A sheave's axle spans two welded cheeks whose distance apart varies from one weldment to the next. The sheave's bearings must be clamped firmly without pulling the cheeks together. This part links the last bearing to the axle's nut and lets the far cheek carry the axle. Distances are from the near cheek's inner face.

- The last bearing's inner ring ends at 65 mm. It is 20.4 mm across, and its outer ring turns.
- The far cheek is 6 mm thick, with its inner face anywhere from 98 to 101.5 mm. Its reamed hole is 20.03 mm.
- The axle is 14.99 mm across up to 106 mm, then threaded M12 for a nut on a 24 mm washer.
- The far cheek takes up to 0.9 kN from the axle.
- Indoors; 200 a year.

The nut must press on this bush and never on the cheek. With the widest weldment the cheek's outer face lies at 101.5 + 6 = 107.5 mm. A bush 43 mm long ends at 108 mm, half a millimetre proud even then. It also covers the end of the axle's shank at 106 mm, so the nut always finds something to clamp.

The outside is 19.97 mm. It slides in the cheek's hole with 0.06 mm of play, and stays within the bearing's inner ring, clear of the turning one. The bore is 15.03 mm, which slips over the axle.

Both diameters must run true to each other, so they are turned and bored in one chucking from free-cutting steel, and the bush is parted off. It is zinc plated all over, 5 to 8 µm thick. That takes at most 0.016 mm from either play, and leaves 0.044 mm in the cheek and 0.024 mm on the axle.

CAD program (CadQuery, mm):

```python
"""Sliding bush. Z runs along the axle; z = 0 is the end on the bearing, 65 mm from the near cheek's inner face."""

import cadquery as cq

OUTER = 100
CHEEK_T = 6
SLIDING_BUSH_D, SLIDING_BUSH_PROUD = 20, 2
NOSE_SHEAVE_W = 30
BEARING = {"6002": (15, 32, 9), "6003": (17, 35, 10), "6201": (12, 32, 10), "61826": (130, 165, 18)}
SLIP = 0.03


def ring(outside, inside, length, edge=0.3):
    return (
        cq.Workplane("XY")
        .circle(outside / 2)
        .circle(inside / 2)
        .extrude(length)
        .edges("%CIRCLE")
        .chamfer(edge)
    )


AXLE_D = BEARING["6002"][0]
NOSE_W = OUTER + 2 * CHEEK_T
SLIDING_BUSH_L = (NOSE_W - NOSE_SHEAVE_W) / 2 + SLIDING_BUSH_PROUD


def make_sliding_bush():
    return ring(SLIDING_BUSH_D - SLIP, AXLE_D + SLIP, SLIDING_BUSH_L)


result = make_sliding_bush()
```
